The hub joins a motor's shaft to the glass disc of its encoder. Stations run outward from the end face of the shaft.
- Shaft: a stub of 7.98 mm, 13 mm long, with an M4 thread in its end, in a 3.3 mm hole drilled 13 mm deep. At its root is a shoulder, from which a 2 mm pin stands up 3 mm, 5.5 mm from the axis. The pin sets the disc's angle to the magnets.
- Two bearings 12 x 21 x 5 are bonded on the hub, between -9.5 and 3 mm. The outer one's end face, at 3 mm, fixes the height.
- The encoder body has a lip of 19 mm bore from 3 to 4 mm.
- Disc: 14 mm bore, 1 mm thick, underside at 4.8 mm, bonded, centred by eye of a camera. A fixed glass mask lies under it, with its top at 4.5 mm.
- A fitter must get the hub off from outside after years at 95 °C.
- Speed 3000 rpm. A circuit board begins at 8 mm.
- 12,000 a year.

The disc must run true and at a fixed height, so bore and bearing seat are turned in one chucking. Stainless 303 cuts cleanly and does not rust onto the shaft.

The bore is 8 mm, and its floor rests on the shaft's end face. An M4 screw through the floor clamps it there. The floor is 6.5 mm thick and threaded M5: the M4 screw passes through, and once it is out, an M5 screw jacks the hub off. The tip of that screw, about 4 mm wide, would crush the mouth of the shaft's M4 thread, so the fitter first drops a steel pin 3 x 16 into the hole. It stands almost 3 mm out of the shaft and takes the push.

The bearing seat is 11.98 mm, which leaves room for adhesive. A 14 mm shoulder at 3 mm bears on the inner ring only. Above it an 18 mm flange, 0.5 mm clear of the lip, carries the disc at 4.8 mm. The disc's spigot is 13.9 mm, so the disc can be shifted by 0.05 mm to centre its track.

A notch 2.1 mm wide and 2.8 mm long in the lower end takes the pin.

CAD program (build123d, mm):

```python
"""Encoder hub. The shaft's end face is at z = 175, and z runs outward. Clocked by its notch, and clamped on the shaft's stub by an M4 screw, which passes through the M5 thread that jacks the hub off."""

import math
from build123d import *

STUB_END = 175
BODY_LIP_Z = 178
HUB_BORE, HUB_SEAT_D, HUB_SHOULDER_D, HUB_FLANGE_D, HUB_Z, HUB_TOP = 8, 11.98, 14, 18, 162.5, 181.5
HUB_NOTCH_W, HUB_NOTCH_L = 2.1, 2.8
MASK = (9, 7, 1)
MASK_Z = 178.5
DISC_GAP = 0.3  # within 0.1: the body's lip and the hub's shoulder bear on the same side of one bearing, so no bearing width counts
DISC_BORE = 14
DISC_Z = MASK_Z + MASK[2] + DISC_GAP


def section(points, radius=0, rounded=()):
    """A half section (r, z) to revolve; the corners listed in rounded get the radius."""
    with BuildSketch(Plane.XZ) as half:
        Polygon(*points, align=None)
        if rounded:
            fillet([v for v in half.vertices() if any(math.dist((v.X, v.Y), points[k]) < 1e-4 for k in rounded)], radius)
    return half.sketch


HUB_OUTSIDE = [(HUB_SEAT_D / 2 - 0.3, HUB_Z), (HUB_SEAT_D / 2, HUB_Z + 0.6), (HUB_SEAT_D / 2, BODY_LIP_Z), (HUB_SHOULDER_D / 2, BODY_LIP_Z),
               (HUB_SHOULDER_D / 2, BODY_LIP_Z + 0.5), (HUB_FLANGE_D / 2, BODY_LIP_Z + 0.5), (HUB_FLANGE_D / 2, DISC_Z),
               (DISC_BORE / 2 - 0.05, DISC_Z), (DISC_BORE / 2 - 0.05, HUB_TOP - 0.3), (DISC_BORE / 2 - 0.35, HUB_TOP)]
HUB_INSIDE = [(5 / 2, HUB_TOP), (5 / 2, STUB_END), (HUB_BORE / 2, STUB_END), (HUB_BORE / 2, HUB_Z + 0.4), (HUB_BORE / 2 + 0.4, HUB_Z)]

with BuildPart() as hub:
    revolve(section(HUB_OUTSIDE + HUB_INSIDE), Axis.Z)
    with Locations((0, 0, HUB_Z)):
        Box(HUB_NOTCH_W, HUB_SEAT_D, 2 * HUB_NOTCH_L, align=(Align.CENTER, Align.MIN, Align.CENTER), mode=Mode.SUBTRACT)

result = hub.part
```
